Used label liner, a paper strip 30 mm wide, is wound up on a plastic hub of 40 mm diameter. We need something that catches the strip's free end at the start, turns with the hub and is pulled out by hand when the coil is full, so that the coil comes loose. Measure from the face of the hub's rear flange: the strip runs from 1 to 31 mm and the hub ends at 40.7. A screw head 18 mm across stands in the middle up to 50 mm. Two opposite grooves, 2.9 mm wide, run along the hub from 2 mm below that face to its end, and their bottoms are 37.5 mm apart. Within the flange they are closed round holes of 2.9 mm. It is used daily, by bare fingers. Yearly need: 120.

The grooves ask for a hairpin: two legs that slide in along the hub, over the strip's end, joined by a bow to pull on. I bend it from 2.5 mm spring wire in stainless 301, which neither rusts nor loses its grip.

Parallel legs with their centres 39.2 mm apart would measure 36.7 between their inner sides and have to spread by 0.8 mm over the groove bottoms. That would make them grip the hub, but only at its outer end: parallel legs splay from there, and their tips stand about 0.9 mm off the groove bottoms. So they don't press the paper down, and they miss the holes in the flange, which allow 0.4 mm. Each leg is therefore bent 5° further inward at its bend, which brings the inner sides of the free tips to about 27.5 mm; spread over the hub, the legs lie along the grooves and press on the strip. To put the clasp on, its tips are pulled another 10 mm apart by hand, with about 12 N on each. The stress in the wire stays near 600 N/mm², which hard-drawn 301 bears without setting. The legs begin 2 mm below the flange's face, so they cross the strip's whole width. They stand slightly proud of the hub, so the paper winds over them and goes slack when they are drawn out. Square ends would scratch bare fingers, so they are rounded to a 1 mm radius.

The bow lies at 63 mm, which leaves over 11 mm between wire and screw head for a fingertip. Its two bends have a 12 mm radius, almost five times the wire, so the wire does not crack.

CAD program (CadQuery, mm):

```python
"""Liner clasp."""

import math
import cadquery as cq

WEB_XS = (-40, -10)
REEL_X = 20
CLASP_WIRE = 2.5
CLASP_R = 19.6
CLASP_BEND = 12
CLASP_ZS = (REEL_X - WEB_XS[1] - 3, 92)
CLASP_LEAN, CLASP_END = 0.0875, 1  # a free leg's way inward per mm, which is 5 degrees; rounding of the wire's ends


def make_liner_clasp():
    """A hairpin that springs on the hub and holds the liner's end; pulled out, it leaves the coil slack.
    The hub's axis is z, and the face of its rear flange lies at z = 29. The clasp is drawn free, before the hub spreads it."""
    foot, crown = (CLASP_R + CLASP_LEAN * (z - CLASP_ZS[1] + CLASP_BEND) for z in CLASP_ZS)  # the legs lean inward from their bends
    lean = math.atan(CLASP_LEAN)
    setback = CLASP_BEND / math.tan((math.pi / 2 - lean) / 2)  # from a sharp corner to the ends of its bend
    bend_y, bend_z = crown - setback * math.sin(lean), CLASP_ZS[1] - setback * math.cos(lean)
    wire = (
        cq.Workplane("YZ")
        .moveTo(-foot, CLASP_ZS[0])
        .lineTo(-bend_y, bend_z)
        .tangentArcPoint((setback - crown, CLASP_ZS[1]), relative=False)
        .lineTo(crown - setback, CLASP_ZS[1])
        .tangentArcPoint((bend_y, bend_z), relative=False)
        .lineTo(foot, CLASP_ZS[0])
    )
    return (
        cq.Workplane(cq.Plane(origin=(0, -foot, CLASP_ZS[0]), xDir=(1, 0, 0), normal=(0, -CLASP_LEAN, 1)))
        .circle(CLASP_WIRE / 2)
        .sweep(wire)
        .edges("<Z")
        .fillet(CLASP_END)  # bare fingers touch the ends
    )


result = make_liner_clasp()
```
